The owner opens a lid on the mower and sets the cutting height with this knob. It should be readable at once: seven settings, 47.5° apart, against a mark on the shell behind it.

Datum: knob axis, top rim of the coupling it drives; Z up.
- Coupling: tube, 27.7 mm outside and about 23 mm inside, with four slots 2.9 mm wide and 6 mm deep, 90° apart. Inside it a post ends at Z −7, with a pilot for a 3.5 mm screw whose head is 6.7 mm across.
- A fixed collar, 58 mm across, surrounds it up to Z 2.5. Keep rain and grass out of it.
- The shell's floor lies at Z 2. A radius of 36 mm is always free.
- The closed lid is at Z 20.

Wet or gloved hands apply up to 1 N·m. 20,000 a year.

A bar is the simplest grip for a gloved hand. It is 16 mm wide, 46 mm long and 11 mm high. Its corners are rounded by 7 mm, which leaves flat sides 32 mm long, so at 1 N·m the fingers push with at least 1 / 0.032 = 31 N. The top ends at Z 17, 3 mm under the lid.

The bar stands on a dial 62 mm across, which covers the 58 mm collar like an umbrella, 1 mm above it, and stays inside the free radius of 36 mm. Seven grooves in the dial, 0.5 mm deep, mark the settings, so no printing can wear off. With grooves alone, the owner would have to count from one end. That is not readable at once, as the brief asks. So the cutting heights 25, 30, 35, 40, 45, 50 and 55 are sunk into the dial beside the grooves, 4 mm high and 0.5 mm deep, rising anticlockwise as seen from above. Their feet point outward, so the height at the mark stands upright for an owner behind the mower. The four slots take the knob in four positions, so it must be fitted with the coupling at its middle setting and the 40 to the rear, where the mark is; a quarter turn off, it would read 9 mm wrong.

Torque leaves through four dogs that reach 5 mm into the coupling's slots, about 20 N each. A hub in the middle rests on the post, and the screw sits deep in it, out of the hand's way.

ABS moulds with a good surface and is stiff enough. The grip is hollow, with walls of 2.2 to 2.5 mm, because a solid bar would sink. Three places are thicker: beside the hub, where it runs into the grip's sides, there are up to 4 mm; the rib that carries two of the dogs is 3.2 mm thick where it meets the 2.5 mm top, and the rib of the other two is 2.9 mm thick where it meets the 2.5 mm dial. Shallow sinks are likely there, and the mould needs a texture to hide them.

The model, in CadQuery:

```python
"""Height knob. Z is the height over the lawn: the coupling's top rim, Z 0 in the brief, lies at 190 here."""

import cadquery as cq

WALL = 2.5
DRAFT = 1
BLEND = WALL / 2
BIG_CLEAR_D = 4
CUT, CUT_TRAVEL = 40, 15  # blades 25 to 55 over the lawn
KNOB_TEETH = 34
PINION_TEETH = 14
IDLER_TEETH = 26
SCREW_TEETH = 20
LEAD = 12
KNOB_TRAVEL = CUT_TRAVEL / LEAD * 360 * SCREW_TEETH / IDLER_TEETH * PINION_TEETH / KNOB_TEETH
DETENTS = 7
COUPLING_D, COUPLING_Z, KNOB_SEAT_Z, DIAL_D, DIAL_Z, KNOB_TOP = 28, 190, 183, 62, 193.5, 207
GRIP_BAR = (16, 46, 7)  # width, length, corner radius
# the strokes that make up a digit 4 high, as x, y, width, height, and those that each digit takes
STROKES = [(0, 1.7, 2.4, 0.6), (0, 0, 2.4, 0.6), (0, -1.7, 2.4, 0.6), (-0.9, 0.85, 0.6, 2.3), (0.9, 0.85, 0.6, 2.3), (-0.9, -0.85, 0.6, 2.3), (0.9, -0.85, 0.6, 2.3)]
DIGITS = {"0": (0, 2, 3, 4, 5, 6), "2": (0, 1, 2, 4, 5), "3": (0, 1, 2, 4, 6), "4": (1, 3, 4, 6), "5": (0, 1, 2, 3, 6)}


def prism(bar, z0, z1, grow=0, draft=DRAFT):
    """A rounded bar, offset outward by grow, drawn from z0 to z1; it narrows on the way by its draft."""
    width, length, radius = bar
    return (
        cq.Workplane("XY", origin=(0, 0, z0))
        .rect(width - 2 * radius, length - 2 * radius)
        .offset2D(radius + grow)
        .extrude(z1 - z0, taper=draft)
    )


def peg(d, z0, z1):
    """A boss or core pin, d across at z0; it narrows toward z1 by its draft."""
    return cq.Workplane("XY", origin=(0, 0, z0)).circle(d / 2).extrude(z1 - z0, taper=DRAFT)


def rib(width, length, z0, z1, x=0, y=0):
    """A rib or pad with square corners, width by length at its root z0."""
    return cq.Workplane("XY", origin=(0, 0, z0)).center(x, y).rect(width, length).extrude(z1 - z0, taper=DRAFT)


top = DIAL_Z + WALL
grip = prism(GRIP_BAR, top, KNOB_TOP, draft=4).faces(">Z").edges().fillet(2)
pocket = prism(GRIP_BAR, DIAL_Z, KNOB_TOP - WALL, -2.2, 4).faces(">Z").edges().fillet(BLEND)

knob = (
    peg(DIAL_D, DIAL_Z, top)
    .union(grip)
    .edges(cq.selectors.BoxSelector((-9, -24, top - 0.1), (9, 24, top + 0.1), boundingbox=True))
    .fillet(BLEND)
    .cut(pocket)
    .union(peg(12.4, KNOB_TOP - 1, KNOB_SEAT_Z))
    # dogs for the coupling's slots
    .union(rib(COUPLING_D, 2.9, DIAL_Z + 1, COUPLING_Z - 5))
    .union(rib(3.3, COUPLING_D, KNOB_TOP - 1, COUPLING_Z - 5))
    .cut(peg(8, KNOB_TOP, KNOB_SEAT_Z + WALL))
    .cut(cq.Workplane("XY", origin=(0, 0, KNOB_SEAT_Z)).circle(BIG_CLEAR_D / 2).extrude(KNOB_TOP - KNOB_SEAT_Z))
)

# a tick for each 5 of height
ticks = (
    cq.Workplane("XY", origin=(0, 0, top))
    .polarArray(DIAL_D / 2 - 3.5, 90 - KNOB_TRAVEL, 2 * KNOB_TRAVEL, DETENTS)
    .rect(5, 1.2)
    .extrude(-0.5, taper=DRAFT)
)
knob = knob.cut(ticks)

# the height beside each tick, with its feet outward
strokes = []
for height in range(CUT - CUT_TRAVEL, CUT + CUT_TRAVEL + 1, 5):
    angle = 180 + (height - CUT) / CUT_TRAVEL * KNOB_TRAVEL
    for k, digit in enumerate(str(height)):
        for x, y, width, length in [STROKES[stroke] for stroke in DIGITS[digit]]:
            stroke = rib(width, length, top, top - 0.5, 2.8 + 3.2 * k + x, y + 4 - DIAL_D / 2)
            strokes.append(stroke.rotate((0, 0, 0), (0, 0, 1), angle).val())

result = cq.Workplane(obj=knob.val().cut(*strokes)).clean()
```
